A small crane's chassis has two upright 10 mm rail webs, inner faces 250 mm either side of the slew axis, and each needs a bottom flange on its inner side, with its underside 162 mm below the deck's top. Measured along the machine from the slew axis, the flange meets the rear cross beam's bottom plate, 12.7 mm thick and flush with it underneath, at +460, carries cross ribs at ±200, and must let eighteen M16 screw heads, 24 mm across on a 310 mm circle, pass up from below; ahead of −20 the webs are some 120 mm deeper, and they rise nearly to flange level by +325. A rear foot at +2,065 pushes up with 26 kN, which puts the flange in tension, outdoors, and 300 are needed a year.

The flange has to be wide where the chassis is shallow, yet keep out of the screws' way. I cut it from 19 mm S355 plate and weld it to web, ribs and beam plate.

Beside the slew axis it is 80 mm wide, which passes the screw heads by about 3 mm. From +30 to +180 it widens to 140 mm, following the screw circle as that curves away. A 200 mm radius eases the start of the flare, where about 1.9 mm is left to the nearest head.

At the last screws, 153 mm back, the foot gives 26 kN × 1.91 m = 50 kN m. Over the 148 mm between the middles of flange and deck, that is a pull of 336 kN. On 130 × 19 mm this bending alone makes about 136 MPa, weld toes apart; at 80 mm width it would be 220 MPa. Toward the deep webs the narrow strip runs on to −330, past the front rib.

At the end, at +460, the foot still gives 26 kN × 1.605 m = 42 kN m, a pull of 282 kN through the weld to the beam plate. A square end leaves room only for a fillet in the 6 mm step on top, with a throat of 4.5 mm, which would see about 450 MPa. So this end has a 45° bevel 9 mm deep on both its upper and its lower edge, over the full 140 mm, which leaves a 1 mm nose between them. The joint is welded right through: first a run on top, then the root is ground clean from below and the groove filled from there. The left and right flanges are the same plate turned over, and with both edges bevelled all 300 are alike. On 140 × 12.7 mm the pull then makes about 159 MPa, more than at the screws.

CAD program (FreeCAD, mm):

```python
"""Rail flange. Its straight edge, on y = 0, lies against the rail."""

import FreeCAD as App
import Part
from FreeCAD import Vector

T19 = 19.05
FLANGE_FROM = -330
FLANGE_W = 80
FLARE_XS = (30, 180)
FLARE_W = 140
SWING_XS = (-930, 550)
LUG_R = 90
END_BEVEL = 9  # at 45 degrees on both faces, so that the plate serves left and right

end = SWING_XS[1] - LUG_R

corners = [
    Vector(FLANGE_FROM, 0, 0),
    Vector(end, 0, 0),
    Vector(end, FLARE_W, 0),
    Vector(FLARE_XS[1], FLARE_W, 0),
    Vector(FLARE_XS[0], FLANGE_W, 0),
    Vector(FLANGE_FROM, FLANGE_W, 0),
]
flange = Part.Face(Part.makePolygon(corners + corners[:1])).extrude(Vector(0, 0, T19))

flare_start = Vector(FLARE_XS[0], FLANGE_W, T19 / 2)
flange = flange.makeFillet(200, [e for e in flange.Edges if e.CenterOfMass.distanceToPoint(flare_start) < 0.01])

end_edges = [e for e in flange.Edges if abs(e.CenterOfMass.x - end) < 0.01 and abs(e.Length - FLARE_W) < 0.01]
flange = flange.makeChamfer(END_BEVEL, end_edges)  # for the weld right through to the beam plate

result = flange
Part.show(result)
```
